On a levitated pump shaft of solid steel, this part is what a radial magnet pulls on, with up to about 200 N. Its seat on the shaft is ground to 28.43 mm; neighbouring rings leave 22 mm of length, from 1 mm below the magnet to 1 mm above it. The magnet has a 40 mm bore and is 20 mm high, and its poles change sign four times round the circle. The shaft turns at 33,000 rpm and may shift 0.2 mm before it lands on its safety bearings, without touching the magnet; 400 a year are wanted.

At 550 turns a second the surface sees the field alternate at 1,100 Hz. Solid steel would heat up by eddy currents, and in vacuum that heat hardly leaves. The ring is therefore a bonded stack of laser-cut electrical steel, 22 mm long, so it still covers the magnet when the shaft moves along its axis.

The outside is 39.2 mm, a gap of 0.4 mm, twice the landing play. The bore is 28.40 mm, shrunk on with 0.015 mm of interference in radius. That puts about 170 MPa round the bore, and spin adds some 30. Spin opens the bore by only 0.002 mm, so the grip stays. Heating the ring about 150 K above the shaft frees it by 0.01 mm for fitting. Outside and bore keep stock, and the outside is ground on the shaft so that it runs true.

CAD program (build123d, mm):

```python
"""Upper target."""

from itertools import accumulate
from build123d import *

EDGE = 0.3
POLE_R = 20
AIR_GAP = 0.4
SENSOR_H, LOWER_H, MOTOR_H, UPPER_H, SHORT_H, LONG_H = 4, 12, 24, 20, 10, 16
CORE_Z = list(accumulate([SENSOR_H, SHORT_H, LOWER_H, LONG_H, MOTOR_H, LONG_H, UPPER_H, SHORT_H, SENSOR_H], initial=99))
SHAFT_R = 14
TARGET_R = POLE_R - AIR_GAP
SENSOR_TARGET_H, OVERHANG, SHORT_SLEEVE_H, LONG_SLEEVE_H = 10, 2, 6, 14
RING_Z = list(accumulate([SENSOR_TARGET_H, SHORT_SLEEVE_H, LOWER_H + OVERHANG, LONG_SLEEVE_H, MOTOR_H + OVERHANG, LONG_SLEEVE_H,
                          UPPER_H + OVERHANG, SHORT_SLEEVE_H, SENSOR_TARGET_H], initial=CORE_Z[0] - (SENSOR_TARGET_H - SENSOR_H) / 2))
RING_R = [SHAFT_R + 0.1 * k for k in range(-4, 5)]  # each ring has its own step, and drops freely over those below


def turned(*corners, foot=0, edge=EDGE):
    """Revolves a half section, given anticlockwise as (radius, height) or (radius, height, fillet); outside corners are chamfered."""
    points = [Vector(c[0], c[1] - foot) for c in corners]
    with BuildPart() as body:
        with BuildSketch(Plane.XZ) as section:
            Polygon(*points, align=None)
            for corner, before, point, after in zip(corners, points[-1:] + points, points, points[1:] + points):
                vertex = section.vertices().sort_by_distance(point)[0]
                come, go = (point - before).normalized(), (after - point).normalized()
                if len(corner) == 3:
                    fillet(vertex, corner[2])
                elif edge and point.X > 0 and come.cross(go).Z > 0.999:
                    chamfer(vertex, edge)
        revolve(axis=Axis.Z)
    return body.part


def ring(inner, outer, height, edge=EDGE):
    return turned((inner, 0), (outer, 0), (outer, height), (inner, height), edge=edge)


stock = 0
step = 6
stock = stock

result = ring(RING_R[step] - stock, TARGET_R + stock, RING_Z[step + 1] - RING_Z[step], edge=0)
```
